- Ties a toothed belt to the carriage of a linear axis. Four a robot, 1,200 a year.
- Heights are from the axis's bed, which the part must not touch.
- Carriage: flat underside at 28; two M4 screws come down through it, 10 apart along the travel and 5 from the belt's back.
- Belt: 15 wide, its middle at 13.5, its smooth back against this part. A toothed plate on the belt's other side is pulled up by four M3 screws, ±11 along the travel and ±10 in height from the belt's middle.
- Room: 11.6 from the belt's back to the nearest rail block.
- Load: 195 N along the belt, either way.

The load is small and the shape a plain block, so I saw it from 6061 flat bar, face it to height, drill and tap it.

It is 10 mm thick, which leaves 1.6 mm to the rail block. It starts 0.7 above the bed and ends at the carriage, 27.3 mm high. At 31 mm long it leaves 4.5 mm beyond the outer screws.

The belt pulls 14.5 mm below the carriage: 195 × 14.5 = 2.8 N·m. Tipping on its end edge, the block loads the farther M4 with about 110 N, so two threads 12 mm deep are ample. The M3 threads go right through, and their screws pass 1 mm outside the belt's edges, so the belt needs no holes.

The part in CadQuery (millimetres):

```python
"""Belt block."""

import math
import cadquery as cq

PITCH = {4: 0.7}
LEAD_IN = 0.3
BELT_H, CARRIAGE_H = 13.5, 28  # the belt's middle and the carriage's underside, over the bed
CLAMP_L = 31
CLAMP_T = 10
CLAMP_FOOT = 0.7
GRIP_SCREW_X = 11
CLAMP_SCREWS_X, GRIP_SCREWS_H = (-5, 5), (BELT_H - 10, BELT_H + 10)


def hollow(d, depth):
    """The room that a bore takes, from its mouth at z = 0 downward."""
    r = d / 2
    # Diameter and depth of the drill that goes first.
    pilot_d, pilot_depth = round(d - PITCH[d] + 0.01, 1), depth + 3 * PITCH[d]
    point = pilot_d / 2 / math.tan(math.radians(59))
    return (
        cq.Workplane("XZ")
        .polyline([
            (0, 0),
            (r + LEAD_IN, 0),
            (r, -LEAD_IN),
            (r, -depth),
            (pilot_d / 2, -depth),
            (pilot_d / 2, -pilot_depth),
            (0, -pilot_depth - point),
        ])
        .close()
        .revolve(360, (0, 0), (0, 1))
    )


clamp = (
    cq.Workplane("XY", origin=(0, 0, CLAMP_FOOT))
    .box(CLAMP_L, CLAMP_T, CARRIAGE_H - CLAMP_FOOT, centered=(True, True, False))
    .copyWorkplane(cq.Workplane("ZX", origin=(0, CLAMP_T / 2, 0)))
    .pushPoints([(z, x) for x in (-GRIP_SCREW_X, GRIP_SCREW_X) for z in GRIP_SCREWS_H])
    .cskHole(3, 3 + 2 * LEAD_IN, 90)
)

for x in CLAMP_SCREWS_X:
    clamp = clamp.cut(hollow(4, 12).translate((x, 0, CARRIAGE_H)))

result = clamp
```
